Four ball screws drive the axes of a router. On each, the nut pushes a flat plate that runs beside the screw, and this piece joins the two. One design must serve all four places.

- Nut: body 28 mm in diameter and 40 mm long behind its flange; flange 10 mm thick, with six M5 holes on a 38 mm circle at 0, 45, 135, 180, 225 and 315 degrees, where 0 is parallel to the plate.
- Plate: 20 mm from the screw's axis, with M5 clearance holes 40 mm apart across the screw and 24 mm apart along it. The pattern's middle is 20 mm behind the flange's seat.
- On the other side, the nearest surface is 25 mm from the axis, except on the vertical screw. There the face of an inductive home sensor, 12 mm in diameter and rated 4 mm on steel, lies 21 mm from the axis, with its middle 13 mm to one side. It must sense this piece at the top of the travel. A steel stop 3 mm further up reaches to 17 mm from the axis, and this piece's end must strike it.
- Thrust: 1,470 N running, 2,370 N at most, both ways.
- Wood dust, indoors. 480 a year.

The nut must sit square to its screw, so bore, flange seat and foot need machining relative to each other. The piece is a block of 6061-T6, 52 x 40 x 40 mm, milled and bored. Aluminium cuts fast, which counts at 480 a year, and keeps moving mass low.

The axis is 20 mm from the foot. The same 20 mm on the other side leaves a 6 mm wall round the 28 mm H7 bore and 5 mm to the nearest surface, but on the vertical screw only 1 mm to the sensor. That is within the sensor's range on aluminium, about 0.4 x 4 = 1.6 mm. The piece's end overlaps the stop by 3 mm, so this height must not be changed alone. The length equals that of the nut's body.

The six flange threads are 12 mm deep and the four foot threads 10 mm. A width of 52 mm holds the foot threads 20 mm off the axis, where they pass beside the bore.

Thrust acts 20 mm above the foot: 2370 x 20/24 is about 2 kN on one pair of screws, 1 kN each. The two far edges are bevelled by 7 mm.

The part in CadQuery (millimetres):

```python
"""Nut housing. The ball nut's flange seats on z = 0; the foot faces -y."""

import math
import cadquery as cq

SIDES = (-1, 1)


def grid(x, y, along_x, along_y):
    """The four corners of a hole pattern about x, y."""
    return [(x + i * along_x / 2, y + k * along_y / 2) for i in SIDES for k in SIDES]


NUT_D = 28
NUT_PCD = 38
NUT_HOLES = [(NUT_PCD / 2 * math.cos(math.radians(a)), NUT_PCD / 2 * math.sin(math.radians(a))) for a in (0, 45, 135, 180, 225, 315)]
HOUSING_W, HOUSING_H, HOUSING_L, HOUSING_BEVEL = 52, 40, 40, 7
HOUSING_ACROSS, HOUSING_ALONG, HOUSING_TAP, FLANGE_TAP = 40, 24, 10, 12
LEAD_IN = 0.5
PITCH = {3: 0.5, 4: 0.7, 5: 0.8, 6: 1, 8: 1.25}
TAP_DRILL = {3: 2.5, 4: 3.3, 5: 4.2, 6: 5, 8: 6.8}


def drilled_depth(size, depth):
    """How deep the tap drill goes for a blind thread."""
    return depth + 3 * PITCH[size]


def blind_threads(body, workplane, places, size, depth):
    """Tapped blind holes, each down the normal of the workplane."""
    return (
        body.copyWorkplane(workplane)
        .pushPoints(places)
        .hole(size, depth)
        .pushPoints(places)
        .hole(TAP_DRILL[size], drilled_depth(size, depth))
    )


HOUSING_SECTION = [(-HOUSING_W / 2, -HOUSING_H / 2), (HOUSING_W / 2, -HOUSING_H / 2), (HOUSING_W / 2, HOUSING_H / 2 - HOUSING_BEVEL),
                   (HOUSING_W / 2 - HOUSING_BEVEL, HOUSING_H / 2), (HOUSING_BEVEL - HOUSING_W / 2, HOUSING_H / 2), (-HOUSING_W / 2, HOUSING_H / 2 - HOUSING_BEVEL)]
HOUSING_FEET = grid(0, -HOUSING_L / 2, HOUSING_ACROSS, HOUSING_ALONG)

flange = cq.Workplane("XY")
foot = cq.Workplane("XZ", origin=(0, -HOUSING_H / 2, 0))

piece = (
    cq.Workplane("XY")
    .polyline(HOUSING_SECTION)
    .close()
    .extrude(-HOUSING_L)
    .edges("|Z")
    .fillet(1)
    .pushPoints([(0, 0)])
    .hole(NUT_D)  # H7 for the nut's g6
    .faces(">Z")
    .edges(cq.selectors.RadiusNthSelector(-1))
    .chamfer(LEAD_IN)
)
piece = blind_threads(piece, flange, NUT_HOLES, 5, FLANGE_TAP)
piece = blind_threads(piece, foot, HOUSING_FEET, 5, HOUSING_TAP)

result = piece
```
